Carbon dust from the brushes can build a conducting bridge between a motor's commutator and its rear bearing. Design a barrier that turns with the shaft and stays put without glue; 100,000 a year.

Datum: the rear end of the commutator's phenolic body, 17.6 mm across there and hardly wider further forward. Bare copper ends about 3 mm ahead of the datum, and the brushes stop 6 mm ahead. The steel shaft is 8.03 mm across.

Behind the datum two things stand still while the barrier spins at up to 30,000 rpm: a bearing holder from 1.3 mm, in a ring between 18 and 21.6 mm across, and the bearing's outer ring and seal from 2.1 mm. The bearing's inner ring, 10.2 mm across, turns with the shaft and begins at 2.1 mm. The barrier must touch nothing that stands still.

A flat disc would leave only its own edge for dust to cross, so this is a cup. Its floor is 0.9 mm thick, and a skirt 20.8 mm across reaches 2.9 mm forward over the end of the body, just short of the bare copper. It clears the standing holder by 0.4 mm.

A hub 10.2 mm across, no wider than the bearing's inner ring, lengthens the grip on the shaft and stops 0.4 mm short of the bearing.

The material is flame-retardant PA6-GF30, injection moulded. Its 7.95 mm bore is 0.08 mm tight: a strain of 1%, which at about 9 GPa is 90 MPa. Sound material bears about 140, but a weld line only about 84. A ring gate round the core pin therefore fills the hub evenly, and no weld line crosses it.

The skirt is drafted inside and out, the corners at the hub's foot and the cup's floor are rounded to 0.3 mm, and a 0.3 mm chamfer starts it on the shaft.

The model, in FreeCAD:

```python
"""Insulating washer. Insulating cup over the commutator's end; its hub stops short of the bearing.

Drawn about z, the shaft's axis: the datum, the rear end of the commutator's body, is at z = 86.9, and the bearing lies toward +z.
"""

import FreeCAD as App
import Part
from FreeCAD import Vector
from math import radians, tan

DRAFT = 1
LEAD_IN = 0.3
COMM_SEAT_D = 8
BODY_END = 86.9
WASHER_D, WASHER_Z, WASHER_END = 20.8, 84, 87.8
WASHER_MOUTH_D, WASHER_FLOOR_D, WASHER_BLEND = 19.2, 18.8, 0.3
WASHER_BORE, WASHER_HUB_D, WASHER_HUB_END = COMM_SEAT_D - 0.05, 10.2, 88.6
LEAN = tan(radians(DRAFT))


def rim(part, d, z):
    """The round edge of diameter d at height z."""
    return [
        e for e in part.Edges
        if isinstance(e.Curve, Part.Circle) and abs(e.Curve.Center.z - z) + abs(2 * e.Curve.Radius - d) < 1e-4
    ]


points = [
    (WASHER_BORE / 2, BODY_END), (WASHER_FLOOR_D / 2, BODY_END), (WASHER_MOUTH_D / 2, WASHER_Z), (WASHER_D / 2, WASHER_Z),
    (WASHER_D / 2 - (WASHER_END - WASHER_Z) * LEAN, WASHER_END), (WASHER_HUB_D / 2, WASHER_END), (WASHER_HUB_D / 2, WASHER_HUB_END),
    (WASHER_BORE / 2, WASHER_HUB_END),
]
profile = Part.Face(Part.makePolygon([Vector(x, 0, z) for x, z in points + points[:1]]))
washer = profile.revolve(Vector(0, 0, 0), Vector(0, 0, 1), 360)
washer = washer.makeFillet(WASHER_BLEND, rim(washer, WASHER_HUB_D, WASHER_END) + rim(washer, WASHER_FLOOR_D, BODY_END))
washer = washer.makeChamfer(LEAD_IN, rim(washer, WASHER_BORE, BODY_END))

result = washer
Part.show(result)
```
